The carriage of a Pilates reformer needs a track on each wooden side board, 600 a year in all.

Datum: the board's inner face, the machine's foot end and the floor.
- Load wheels, 72 mm across and 24 mm wide, run at 17 mm from the board on a surface 283 mm up. Their axles travel from 250 to 1,850 mm. One wheel can carry up to 1,570 N, when a user stands over it.
- Guide wheels with upright axles, 24 mm wide and centred 244 mm up, run on a face 30 mm from the board.
- A rubber end stop is bolted to that face with an M10 screw, at 1,888 mm and 267 mm up. Its nut block, 40 × 40 × 20 mm and tapped 9 mm above its middle, must fit behind.
- The spring anchor ends at 185 mm.

The board is 32 mm thick walnut. Expect sweat, wipes and six hours' use a day. One part should serve both sides.

Two running faces at right angles and space for a nut block point to a box section. Stock 30 × 50 mm aluminium with a 4 mm wall leaves 22 × 42 mm inside. Between its walls, a 40 mm strip of the top under one wheel bends at about 40 MPa. Hard anodising protects the running faces from wear and sweat.

The length is 1,708 mm, from 201 to 1,909 mm, which covers the wheels' travel and the stop.

Eight 5 mm wood screws at 220 mm pitch hold it through the back wall, countersunk inside the box. The driver reaches them through 12 mm holes in the front. These sit 14 mm below the top, so their lower edge is at 263 mm, above the guide wheels' band, which ends at 256 mm.

The 10.5 mm stop hole is drilled at both ends. The pattern is then symmetrical, and the track turned end for end fits the other side.

CAD program (CadQuery, mm):

```python
"""Track. x = 0 lies on the side board; the wheels run on the top and on the far face.

y = 0 is the track's middle, 1,055 mm from the machine's foot end; z = 0 is the floor.
"""

import cadquery as cq

M10_CLEAR = 10.5
CLEAR5 = 5.5
SINK5 = 10
CHASSIS_Y = 650
RAIL_L = 832
END_T = 6
TRAVEL = 800
BUFFER_D = 32
BUFFER_END = 21
BUFFER_Z = 267
TRACK_W, TRACK_H, TRACK_WALL, TRACK_TOP, TRACK_START = 30, 50, 4, 283, 201
TRACK_SCREW_COUNT, TRACK_SCREW_PITCH, TRACK_SCREW_Z, DRIVER_HOLE = 8, 220, 269, 12
BUFFER_Y = CHASSIS_Y + RAIL_L / 2 + END_T + TRAVEL + BUFFER_D / 2
TRACK_L = BUFFER_Y + BUFFER_END - TRACK_START
TRACK_Y = TRACK_START + TRACK_L / 2
TRACK_SCREWS_Y = [(i - (TRACK_SCREW_COUNT - 1) / 2) * TRACK_SCREW_PITCH for i in range(TRACK_SCREW_COUNT)]
SIDES = (-1, 1)

# local x runs along z and local y along y; holes go down along +x
far_face = cq.Workplane("ZY", origin=(-TRACK_W, 0, 0))
board_wall = cq.Workplane("ZY", origin=(-TRACK_WALL, 0, 0))
screws = [(TRACK_SCREW_Z, y) for y in TRACK_SCREWS_Y]

result = (
    cq.Workplane("XZ")
    .center(-TRACK_W / 2, TRACK_TOP - TRACK_H / 2)
    .rect(TRACK_W, TRACK_H)
    .rect(TRACK_W - 2 * TRACK_WALL, TRACK_H - 2 * TRACK_WALL)
    .extrude(TRACK_L / 2, both=True)
    .copyWorkplane(far_face)
    .pushPoints(screws)
    .hole(DRIVER_HOLE, TRACK_WALL)
    .copyWorkplane(board_wall)
    .pushPoints(screws)
    .cskHole(CLEAR5, SINK5, 90, TRACK_WALL)
    .copyWorkplane(far_face)
    .pushPoints([(BUFFER_Z, s * (BUFFER_Y - TRACK_Y)) for s in SIDES])
    .hole(M10_CLEAR, TRACK_WALL)  # at both ends, so that it serves either side
)
```
